This cap closes the dry end of a submarine's dive tank and holds one bearing of the nut that moves the piston. Datum: the tank's axis, and z = 0 at the end of its cylinder (60 mm bore, 63 outside), z pointing away from it.

It slides with the rack into a pipe whose bore may be as small as 83.6 mm. Four M3 rods pass at (±20, 30) and (±13, -33.5) and clamp it. Bundles of leads up to 7 mm thick pass at 36 mm radius, on top and near both sides.

The bearing is a 6800 (10 x 19 x 5 mm), flush with the outer face. An M6 spindle passes through, and the nut is pressed into the bearing from outside, with an anvil 12.5 mm across behind its inner ring. If a limit switch fails, the piston runs against the cap with 360 N, and the bearing pushes back as hard. The piston moves 13 ml of air a second. 25 a year.

Flat, round and full of holes, the cap is milled from PVC sheet. Its 83 mm outline passes the narrowest pipe. Three 8 mm keyholes let the leads be laid in from the edge, where they do not rub on the pipe.

The plate is 5.5 mm thick, half a millimetre more than the bearing. That alone is too thin a shoulder, but a 2.5 mm spigot, which centres the cap in the cylinder, makes it 3 mm. The bearing's seat is 18.96 mm, a light press fit. Behind it the hole is 16.5 mm, so the anvil passes with 2 mm to spare and the outer ring, its corner rounded by 0.3 mm, bears on 52 mm² of ledge. With 360 N that is 6.9 MPa, safe for PVC.

A 4 mm breather lets the air past at about 1 m/s, so it does not hold up the piston.

CAD program (OpenSCAD, mm):

```openscad
// Drive cap.

$fn = 192;

GLUE_PLAY = 0.1;
WIDE_LEAD = 0.5;
M3_CLEAR = 3.2;
TANK_BORE = 60;
CAP_T = 5.5;
CAP_SPIGOT = 2.5;
BEARING_D = 19;
BEARING_W = 5;
BEARING_RELIEF = 16.5;
BEARING_SEAT = BEARING_D - 0.04;
FRAME_D = 83;
RACK_RODS = [[20, 30], [-20, 30], [-13, -33.5], [13, -33.5]];
CABLE_WAYS = [90, 185, -5];  // power on top, servo lead and aerial to starboard, signals to port
WAY_D = 8;
WAY_R = 36;
WAY_SLIT = 3;

SPIGOT_D = TANK_BORE - GLUE_PLAY;
BREATHER = [0, -22];
BREATHER_D = 4;

eps = 0.01;

// A solid of revolution about z, from its corners [diameter, z].
module turned(profile) {
    rotate_extrude()
        polygon([for (p = profile) [p[0] / 2, p[1]]]);
}

// Outline of every frame of the rack. The leads are laid into keyholes, which keep them off the tube as the rack slides and turns.
module frame_plan() {
    difference() {
        circle(d = FRAME_D);
        for (angle = CABLE_WAYS)
            rotate(angle) translate([WAY_R, 0]) {
                circle(d = WAY_D);
                translate([0, -WAY_SLIT / 2]) square([WAY_D, WAY_SLIT]);
            }
    }
}

module frame(thickness) {
    linear_extrude(thickness)
        difference() {
            frame_plan();
            for (rod = RACK_RODS)
                translate(rod) circle(d = M3_CLEAR);
        }
}

module cap() {
    difference() {
        union() {
            frame(CAP_T);
            turned([
                [0, eps],
                [SPIGOT_D, eps],
                [SPIGOT_D, WIDE_LEAD - CAP_SPIGOT],
                [SPIGOT_D - 2 * WIDE_LEAD, -CAP_SPIGOT],
                [0, -CAP_SPIGOT]
            ]);
        }
        translate([0, 0, CAP_T - BEARING_W])
            cylinder(d = BEARING_SEAT, h = BEARING_W + eps);
        translate([0, 0, -CAP_SPIGOT - eps]) {
            cylinder(d = BEARING_RELIEF, h = CAP_SPIGOT + CAP_T + 2 * eps);
            translate(BREATHER)
                cylinder(d = BREATHER_D, h = CAP_SPIGOT + CAP_T + 2 * eps);
        }
    }
}

cap();
```
